Closing the rear of a servo motor, this part carries the rear bearing (about 110 N), a 14 N m brake, the encoder's tether and both sockets, sealed against water jets; 3,000 are needed a year. From its joint face at z = 0 it enters a 104 H7 housing bore by 12 mm, with four M5 screws at ±43.5, a dowel at (29, −50) and a gasket squeezed to 1.2 mm; the brake, 84 mm across with a 56 mm centring bore, sits at z = −12 on three M5 screws at 37 mm radius and a dowel, and the 42 × 12 mm bearing lies from −6 to 6 and must slide 0.2 mm against a spring 2.2 mm high. The encoder stands at z = 12, an 86 mm board behind it, a cover with a 95.9 mm spigot at z = 70, a 25 mm square power socket on top at z = 24, an M16 signal socket at z = 52, and seven leads enter at y = 48. On the cup's floor stand the board's three M3 spacers, at 38 mm radius, and two lead connectors, each held by one M3 screw, at (−27.5, −26.3) and (28.8, −24.1). The power socket's earth lead ends under an M4 screw at (31.1, 21.8), on a boss at z = 3.

One A356 casting holds bearing and brake to a common axis and keeps the encoder's body from turning. It is gravity die cast with two die halves, then turned from both ends. The leads' way and the cup are each formed by one half, and the halves shut on each other where the two meet; there the way leans 4°.

- **Bearing seat:** 42.02 mm, so the outer ring can slide. An O-ring in a 2 mm groove keeps it from creeping round.
- **Spigot:** 103.99 mm, to centre the rotor. A step 2.5 mm high on its face centres the brake.
- **Cup:** 90 mm bore, which takes the board, and opens to 96 mm for the cover's spigot.
- **Pads:** flat at 61 mm for the power socket and 56 mm for the signal socket. The power socket's screw holes are blind, so no water passes them.
- **Leads' notch:** open at the top, so the leads can be packed from above once their connectors are through.

The part in build123d (millimetres):

```python
"""Rear shield, drawn from its joint face at z = 0, with y toward the sockets.

SHIELD_Z, REAR_BEARING_Z and REAR_BEARING_END alone count from the motor's mounting face, 270 in front of the joint face.
"""

import functools
import math
from build123d import *

STOCK = 1  # on each cast face that is machined
DRAFT = 1.5
LEAD = 0.5  # lead-in chamfers
EDGE_BREAK = 0.3  # on the castings' cut edges that a hand meets
SLIP = 0.04
REGISTER_SLIP = 0.01  # comes off the spigot's diameter: it is h6 in an H7 seat, and centres the rotor in the stator
DOWEL_GRIP = 0.02
GROOVE_W = 2
CLEARANCE = {3: 3.4, 4: 4.5, 5: 5.5}
PITCH = {3: 0.5, 4: 0.7, 5: 0.8, 8: 1.25, 16: 1.5}
DOWEL_D = 4
DOWEL_IN = 6
FRAME = 115
SHIELD_Z = 270
DUCT_INSIDE = 28
REAR_SPIGOT_D, REAR_SPIGOT_L = 104, 12
REAR_BOLT = 43.5
REAR_BOLTS = [(x * REAR_BOLT, y * REAR_BOLT) for x, y in ((1, 1), (-1, 1), (-1, -1), (1, -1))]
REAR_DOWEL = (29, -50)
BRAKE_SCREWS = [60, 180, 300]
BRAKE_SCREW_R = 37
BRAKE_DOWEL = (0, -37)
BRAKE_PILOT_D, BRAKE_PILOT_H = 56, 2.5
SHIELD_PLATE, SHIELD_PLATE_T, SHIELD_CLIP = 111, 10, 8
SHIELD_W, SHIELD_L, SHIELD_NOOK = 107, 70, 7
SHIELD_BORE, SHIELD_FLOOR = 90, -3
SPOT_D, SPOT_DEEP = 10, 1
SHIELD_SEAT = SHIELD_FLOOR - SPOT_DEEP
REAR_BEARING, REAR_BEARING_Z = (20, 42, 12), 264  # 6004
REAR_BEARING_END = REAR_BEARING_Z + REAR_BEARING[2]
BEARING_FLOAT = 0.02  # the outer ring slides against the wave spring
CREEP_DEEP = 1.25  # an O-ring in the seat, squeezed 17 % cold and 15 % hot, keeps that ring centred and from creeping round
WAVE_H = 2.2
REAR_HUB_D, REAR_HUB_Z, LIP_D = 62, 12, 35
REAR_WEB = 4  # closes the cast hub under its riser, and is drilled out
PAD_W, PAD_TOP, PAD_END, STEP_W, STEP_TOP, STEP_END = 37, 61, 39, 27, 56, 65
WAY_LOW, WAY_TOP, WAY_END, NOTCH_TOP = 38, 53, 37, 56.5  # the leads' way under the pad, and its notch in the spigot
WAY_DRAFT = 4  # where the way opens into the cup, and the die's halves shut on each other
POWER_Z, POWER_HOLE, SIGNAL_Z = 24, 18, 52
FOOT_TAP, FOOT_DRILL = 5.8, 6.6  # blind, so that no water passes the power socket's screws
EARTH_R, EARTH_ANGLE, EARTH_BOSS_W, EARTH_Z = 38, 35, 9.5, 3
SPACER_R = 38
SPACERS = [0, 120, 240]
TETHER_R, TETHER_TAP, TETHER_DRILL = 27.3, 7, 9
COVER_SPIGOT_D = 96
COVER_SPIGOT_L = 6
COVER_SCREWS = [(x * 46, y * 26) for x, y in ((1, 1), (-1, 1), (-1, -1), (1, -1))]
COVER_TAP, COVER_DRILL = 10, 12.5
COUPLER_PITCH = 5
COUPLER_R, BRACKET_T, BRACKET_L = 37, 2, 9.5
COUPLERS = {"Phase": (3, 210, 1), "Brake": (2, 330, -1)}  # ways, angle, and the way round in which the leads arrive
FOOT_HOLES = 19.8
SIGNAL_THREAD = 16
SIGNAL_NECK, SIGNAL_SEAT, SIGNAL_MOUTH = 3, 16.5, 17.6  # its O-ring goes on the neck first, 17.2 across, and a 60 degree cone leads it into the seat
UP = (Align.CENTER, Align.CENTER, Align.MIN)
DOWN = (Align.CENTER, Align.CENTER, Align.MAX)


def polar(r, angle):
    return r * math.cos(math.radians(angle)), r * math.sin(math.radians(angle))


def slope(angle):
    return math.tan(math.radians(angle))


def corners(side):
    return [(x * side / 2, y * side / 2) for x, y in ((1, 1), (-1, 1), (-1, -1), (1, -1))]


def section(*points):
    """Half section about z through (radius, z) points; a third number rounds that corner."""
    with BuildSketch() as half:
        with BuildLine():
            Polyline(*[p[:2] for p in points], close=True)
        make_face()
        for p in points:
            if len(p) > 2:
                fillet(half.vertices().sort_by_distance(p[:2])[0], p[2])
    return Plane.XZ * half.sketch


def clipped_square(side, clip, blend):
    with BuildSketch() as outline:
        Rectangle(side, side)
        chamfer(outline.vertices(), clip)
        fillet(outline.vertices(), blend)
    return outline.sketch


def nooked_square(side, nook):
    """The outline of shield and cover, open at the corners for the shield's bolts."""
    with BuildSketch() as outline:
        Rectangle(side, side)
        with Locations(*corners(2 * (REAR_BOLT - nook) + side / 2)):
            RectangleRounded(side / 2, side / 2, nook, mode=Mode.SUBTRACT)
        fillet([v for v in outline.vertices() if max(abs(v.X), abs(v.Y)) > side / 2 - 0.01], 4)
    return outline.sketch


def tapped_hole(d, tap, drill, point=20):
    """A blind tapped hole from z = 0 down, with its drill's point."""
    core = (d - PITCH[d]) / 2
    with BuildPart() as hole:
        revolve(section((0, 0), (d / 2, 0), (d / 2, -tap), (core, -tap), (core, -drill), (0, -drill - core * slope(point))), Axis.Z)
    return hole.part


def plain_hole(d, deep):
    """A blind hole from z = 0 down, with its drill's point."""
    with BuildPart() as hole:
        revolve(section((0, 0), (d / 2, 0), (d / 2, -deep), (0, -deep - d / 2 * slope(20))), Axis.Z)
    return hole.part


def rims(part, axis, level):
    """The outlines of the flat faces that lie square to an axis at one level."""
    return [face.outer_wire() for face in part.faces().filter_by(axis).filter_by_position(axis, level - 0.01, level + 0.01)]


def rim_edges(part, axis, *levels):
    return [edge for level in levels for rim in rims(part, axis, level) for edge in rim.edges()]


REAR_SPIGOT_R = (REAR_SPIGOT_D - REGISTER_SLIP) / 2
SHIELD_FRONT = [(BRAKE_PILOT_D / 2 - SLIP / 2 - LEAD, -REAR_SPIGOT_L - BRAKE_PILOT_H), (BRAKE_PILOT_D / 2 - SLIP / 2, LEAD - REAR_SPIGOT_L - BRAKE_PILOT_H),
                (BRAKE_PILOT_D / 2 - SLIP / 2, -REAR_SPIGOT_L), (REAR_SPIGOT_R - LEAD, -REAR_SPIGOT_L), (REAR_SPIGOT_R, LEAD - REAR_SPIGOT_L), (REAR_SPIGOT_R, 0)]
SHIELD_NOSE = -REAR_SPIGOT_L - BRAKE_PILOT_H - STOCK  # as cast
WAVE_SEAT = REAR_BEARING_END + WAVE_H - SHIELD_Z
REAR_SEAT_R, CREEP_Z = (REAR_BEARING[1] + BEARING_FLOAT) / 2, REAR_BEARING_Z + REAR_BEARING[2] / 2 - SHIELD_Z
REAR_SEAT = [(REAR_SEAT_R + LEAD, -REAR_SPIGOT_L - BRAKE_PILOT_H), (REAR_SEAT_R, LEAD - REAR_SPIGOT_L - BRAKE_PILOT_H), (REAR_SEAT_R, WAVE_SEAT), (LIP_D / 2, WAVE_SEAT), (LIP_D / 2, REAR_HUB_Z)]
CREEP_GROOVE_D = REAR_BEARING[1] + 2 * CREEP_DEEP
COVER_SEAT = [(COVER_SPIGOT_D / 2, SHIELD_L - COVER_SPIGOT_L - LEAD), (COVER_SPIGOT_D / 2, SHIELD_L - LEAD), (COVER_SPIGOT_D / 2 + LEAD, SHIELD_L)]
SHIELD_SPOTS = [*(polar(BRAKE_SCREW_R, a) for a in BRAKE_SCREWS), *(polar(SPACER_R, a) for a in SPACERS)]


def coupler_length(ways):
    return COUPLER_PITCH * ways + 1


def coupler_screw(ways):
    """How far a header's screw stands from the middle of its ways."""
    return (coupler_length(ways) + BRACKET_T + BRACKET_L) / 2


def coupler_place(name):
    """On the shield's floor under the middle of a header's ways, with x toward its bracket."""
    ways, angle, way = COUPLERS[name]
    return Rot(0, 0, angle) * Pos(COUPLER_R, 0, SHIELD_FLOOR) * Rot(0, 0, 90 * way) * Pos(-BRACKET_L / 2, 0)


COUPLER_SCREWS = [(*(coupler_place(name) * Pos(coupler_screw(ways), 0)).position,)[:2] for name, (ways, *_) in COUPLERS.items()]


def shield_pad(width, top, end):
    """A socket's pad, which runs back from the joint face."""
    with BuildPart() as pad:
        with BuildSketch(Plane.XY.offset(-STOCK)):
            with Locations((0, top + STOCK + (end + STOCK) * slope(DRAFT))):
                RectangleRounded(width, 20, 2.5, align=(Align.CENTER, Align.MAX))
        extrude(amount=end + STOCK, taper=DRAFT)
    return pad.part


@functools.cache
def shield_skin():
    nose, face, pilot, spigot = SHIELD_NOSE, -REAR_SPIGOT_L - STOCK, BRAKE_PILOT_D / 2 + STOCK, REAR_SPIGOT_D / 2 + STOCK
    with BuildPart() as skin:
        extrude(Plane.XY.offset(-STOCK) * clipped_square(SHIELD_PLATE, SHIELD_CLIP, 4), SHIELD_PLATE_T + SPOT_DEEP + STOCK, taper=DRAFT)
        extrude(Plane.XY.offset(SHIELD_PLATE_T) * nooked_square(SHIELD_W, SHIELD_NOOK), SHIELD_L + STOCK - SHIELD_PLATE_T, taper=DRAFT)
        fillet(skin.faces().filter_by(Plane.XY).sort_by(Axis.Z)[1].inner_wires()[0].edges(), 1.5)
        add(shield_pad(PAD_W, PAD_TOP, PAD_END))
        add(shield_pad(STEP_W, STEP_TOP, STEP_END))
        revolve(section((0, nose), (pilot - 0.2, nose), (pilot, face, 1), (spigot - 0.2, face), (spigot + 0.3, -STOCK, 1.5), (spigot + 2, -STOCK), (spigot + 2, 0), (0, 0)), Axis.Z)
    return skin.part


@functools.cache
def shield_rear_room():
    """What the rear half of the die leaves free: the cup, and the core of the hub."""
    back, hub, web = SHIELD_L + STOCK, REAR_HUB_D / 2, SHIELD_NOSE + REAR_WEB
    with BuildPart() as room:
        revolve(section((0, web), (LIP_D / 2 - STOCK - 1, web, 2), (LIP_D / 2 - STOCK, REAR_HUB_Z + STOCK), (hub, REAR_HUB_Z + STOCK), (hub + 0.6, SHIELD_FLOOR, 1.5),
                        (SHIELD_BORE / 2, SHIELD_FLOOR, 2), (SHIELD_BORE / 2 + (back - SHIELD_FLOOR) * slope(DRAFT), back), (0, back)), Axis.Z)
        with BuildSketch(Plane.XY.offset(SHIELD_FLOOR)):
            with Locations(Rot(0, 0, EARTH_ANGLE) * Pos(EARTH_R, 0)):
                Rectangle(24, EARTH_BOSS_W)
        extrude(amount=EARTH_Z + SPOT_DEEP - SHIELD_FLOOR, taper=3, mode=Mode.SUBTRACT)
    return room.part


def way_section(top, z):
    """The leads' way at the depth z; behind the cup's floor its sides and its inner face lean further."""
    drafted = (z - SHIELD_NOSE) * slope(DRAFT)
    leaned = drafted + max(0, z - SHIELD_FLOOR) * (slope(WAY_DRAFT) - slope(DRAFT))
    with BuildSketch(Plane.XY.offset(z)) as way:
        with Locations((0, WAY_LOW + leaned)):
            RectangleRounded(DUCT_INSIDE - 2 * leaned, top - drafted - WAY_LOW - leaned, 2.5, align=(Align.CENTER, Align.MIN))
    return way.sketch


@functools.cache
def shield_front_room():
    """What the front half of the die leaves free: the leads' way."""
    with BuildPart() as room:
        loft([way_section(NOTCH_TOP, z) for z in (SHIELD_NOSE, SHIELD_FLOOR, -STOCK)], ruled=True)
        loft([way_section(WAY_TOP, z) for z in (-STOCK, WAY_END)])
        fillet(room.edges().group_by(Axis.Z)[-1], 1)
    return room.part


def round_step(shield):
    """The three open edges of the signal socket's pad."""
    return [edge for edge in rim_edges(shield, Axis.Y, STEP_TOP) if edge.center().Z > PAD_END + 1]


top = Plane(origin=(0, PAD_TOP, POWER_Z), x_dir=(1, 0, 0), z_dir=(0, 1, 0))
step = Plane(origin=(0, STEP_TOP, SIGNAL_Z), x_dir=(1, 0, 0), z_dir=(0, 1, 0))
with BuildPart() as shield:
    add(shield_skin())
    add([shield_rear_room(), shield_front_room()], mode=Mode.SUBTRACT)
    revolve(section((0, SHIELD_FRONT[0][1]), *SHIELD_FRONT, (FRAME, 0), (FRAME, SHIELD_L), (0, SHIELD_L)), Axis.Z, mode=Mode.INTERSECT)
    revolve(section((0, REAR_SEAT[0][1]), *REAR_SEAT, (REAR_HUB_D / 2 + 1, REAR_HUB_Z), (REAR_HUB_D / 2 + 1, COVER_SEAT[0][1]), *COVER_SEAT, (0, SHIELD_L)), Axis.Z, mode=Mode.SUBTRACT)
    with Locations((0, 0, CREEP_Z)):
        Cylinder(CREEP_GROOVE_D / 2, GROOVE_W, mode=Mode.SUBTRACT)
    with Locations(top):
        Box(FRAME, FRAME, 5, align=UP, mode=Mode.SUBTRACT)
        Cylinder(POWER_HOLE / 2, 10, align=DOWN, mode=Mode.SUBTRACT)
        with Locations(*corners(FOOT_HOLES)):
            add(tapped_hole(3, FOOT_TAP, FOOT_DRILL), mode=Mode.SUBTRACT)
    with Locations((0, STEP_TOP, PAD_END)):
        Box(FRAME, 10, SHIELD_L, align=(Align.CENTER, Align.MIN, Align.MIN), mode=Mode.SUBTRACT)
    with Locations(step):
        CounterBoreHole(SIGNAL_THREAD / 2, SIGNAL_SEAT / 2, SIGNAL_NECK, 14)
        Cone(0, SIGNAL_MOUTH / 2, SIGNAL_MOUTH / 2 / slope(30), align=DOWN, mode=Mode.SUBTRACT)
    with Locations(*[(*p, SHIELD_SEAT) for p in SHIELD_SPOTS], (*polar(EARTH_R, EARTH_ANGLE), EARTH_Z), *[(*p, SHIELD_PLATE_T) for p in REAR_BOLTS]):
        Cylinder(SPOT_D / 2, 3, align=UP, mode=Mode.SUBTRACT)
    with BuildSketch(Plane.XY.offset(-REAR_SPIGOT_L)):
        with Locations(*REAR_BOLTS, *SHIELD_SPOTS[:3]):
            Circle(CLEARANCE[5] / 2)
        with Locations(*SHIELD_SPOTS[3:], *COUPLER_SCREWS):
            Circle(3 / 2)
        with Locations(polar(EARTH_R, EARTH_ANGLE)):
            Circle(4 / 2)
    extrude(amount=REAR_SPIGOT_L + SHIELD_PLATE_T, mode=Mode.SUBTRACT)
    with Locations((0, TETHER_R, REAR_HUB_Z), (0, -TETHER_R, REAR_HUB_Z)):
        add(tapped_hole(3, TETHER_TAP, TETHER_DRILL), mode=Mode.SUBTRACT)
    with Locations(*[(*p, SHIELD_L) for p in COVER_SCREWS]):
        add(tapped_hole(4, COVER_TAP, COVER_DRILL), mode=Mode.SUBTRACT)
    with Locations(Pos(*REAR_DOWEL) * Rot(180, 0, 0), Pos(*BRAKE_DOWEL, -REAR_SPIGOT_L) * Rot(180, 0, 0)):
        add(plain_hole(DOWEL_D - DOWEL_GRIP, DOWEL_IN + 1), mode=Mode.SUBTRACT)
    chamfer([*rim_edges(shield, Axis.Z, 0, SHIELD_L), *rim_edges(shield, Axis.Y, PAD_TOP), *round_step(shield)], EDGE_BREAK)

result = shield.part
```
